A patient's forearm support turns on two bearings, 47 mm outside and 9 mm wide, and this piece joins them to a load cell; heights are from the cell's top face, which is 72 mm across with four M4 threads on a 60 mm circle. Spacers and bearings fill 0 to 28 mm, plus a shim of about half a millimetre above them; around it is a 75 mm bore that it must never touch, or the cell reads wrong, and the support's plate turns above it at 33 mm, with a 6 mm dowel, 30 mm off the axis, that reaches down to 26.5 mm and must be stopped after 215 degrees, at -154 and at 61; the cell's threads lie at 45, 135, 225 and 315 degrees, all counted anticlockwise from above, with 0 along the robot's forearm, away from its elbow. A lean bends it with 60 N m and presses down with 200 N; we build 40 a year.

The bearing seat must be round and square to the cell, so the piece is turned from 6061, 72 mm across like the cell. That leaves 1.5 mm all round to the bore.

The 47 mm seat is open at the bottom and 28.5 mm deep, with a lip above that narrows it to 42 mm. The 200 N go down through outer rings and spacers straight onto the cell. The lip, 1.5 mm thick, clamps the rings there through the shim and holds them against the lean's tilt.

Four M4 pass through the wall on the cell's circle, with heads sunk 9 mm. Under 60 N m the far pair carries about 0.5 kN each.

The top ends at 30 mm, 3 mm under the turning plate. An arc slot in it, 6.6 mm wide and 4 mm deep, takes the dowel's tip and ends its travel after 215 degrees. The slot crosses three of the screw sinks, but both its ends lie in full metal, where the dowel strikes.

The part in FreeCAD (millimetres):

```python
"""Swivel housing."""

import math
import FreeCAD as App
import Part
from FreeCAD import Vector

CLEAR = {3: 3.4, 4: 4.5, 5: 5.5, 6: 6.6, 8: 9, 10: 11}
CRANK_ANGLE = 332
CRADLE_ANGLE = 268
LINK_H = 30
BEARING_D = 47
BEARING_W = 9
SEAT_RECESS = 5
JOINT_SPACER = 5
RETAINER_D = 67
SEAT_LIP = SEAT_RECESS + 2 * BEARING_W + JOINT_SPACER
SHIM = 0.5
CELL_D = 72
CELL_SCREW_R = 30
SWIVEL_STOP_R, SWIVEL_RANGE = 30, (-90, 125)  # for a left and a right arm


def polar(r, angle, centre=(0, 0)):
    return centre[0] + r * math.cos(math.radians(angle)), centre[1] + r * math.sin(math.radians(angle))


def circle_of(r, count, first=0, centre=(0, 0)):
    return [polar(r, first + 360 * k / count, centre) for k in range(count)]


def rod(d, z0, z1, points=((0, 0),)):
    return [Part.makeCylinder(d / 2, z1 - z0, Vector(x, y, z0)) for x, y in points]


def chamfered(profile):
    """The corners (r, z) of a turned section; a third number is the corner's chamfer."""
    corners = []
    for k, (r, z, *size) in enumerate(profile):
        for other in (profile[k - 1], profile[(k + 1) % len(profile)]) if size else ():
            share = size[0] / math.dist((r, z), other[:2])
            corners.append((r + (other[0] - r) * share, z + (other[1] - z) * share))
        corners += [] if size else [(r, z)]
    return corners


def spin(profile):
    points = [Vector(r, 0, z) for r, z in chamfered(profile)]
    face = Part.Face(Part.makePolygon(points + points[:1]))
    return face.revolve(Vector(0, 0, 0), Vector(0, 0, 1), 360)


SEAT_STEPS = [(RETAINER_D + 0.6, SEAT_RECESS), (BEARING_D, SEAT_LIP + SHIM), (BEARING_D - 5, LINK_H)]  # diameter and depth


def arc_slot(r, start, end, pin, z):
    """The slot in which a stop pin runs from one angle to the other, with 0.3 of play at each side."""
    spare = math.degrees(0.3 / r)
    start, end = start + spare, end - spare
    middle = (start + end) / 2
    half = pin / 2 + 0.3
    arcs = [
        (polar(r + half, start), polar(r + half, middle), polar(r + half, end)),
        (polar(r + half, end), polar(half, end + 90, polar(r, end)), polar(r - half, end)),
        (polar(r - half, end), polar(r - half, middle), polar(r - half, start)),
        (polar(r - half, start), polar(half, start - 90, polar(r, start)), polar(r + half, start)),
    ]
    edges = [Part.Arc(*[Vector(x, y, z) for x, y in arc]).toShape() for arc in arcs]
    return Part.Face(Part.Wire(edges))


CELL_TOP_SCREWS = circle_of(CELL_SCREW_R, 4, 45)
CELL_SCREW_SEAT, CELL_SINK_D = 21, 7.5
SWIVEL_HOUSING = [(BEARING_D / 2, 0, 0.5), (CELL_D / 2, 0, 0.5), (CELL_D / 2, LINK_H, 0.5), (SEAT_STEPS[2][0] / 2, LINK_H, 0.3), (SEAT_STEPS[2][0] / 2, SEAT_LIP + SHIM),
                  (BEARING_D / 2, SEAT_LIP + SHIM)]
STOP_SLOT_DEEP = 4


def stop_slot():
    start, end = (CRADLE_ANGLE - CRANK_ANGLE + end for end in SWIVEL_RANGE)
    face = arc_slot(SWIVEL_STOP_R, start, end, 6, LINK_H - STOP_SLOT_DEEP)
    return face.extrude(Vector(0, 0, STOP_SLOT_DEEP))


housing = spin(SWIVEL_HOUSING)
housing = housing.cut(stop_slot())
for sink in rod(CELL_SINK_D, CELL_SCREW_SEAT, LINK_H, CELL_TOP_SCREWS):
    housing = housing.cut(sink)
for hole in rod(CLEAR[4], -0.5, LINK_H, CELL_TOP_SCREWS):
    housing = housing.cut(hole)

result = housing.removeSplitter()
Part.show(result)
```
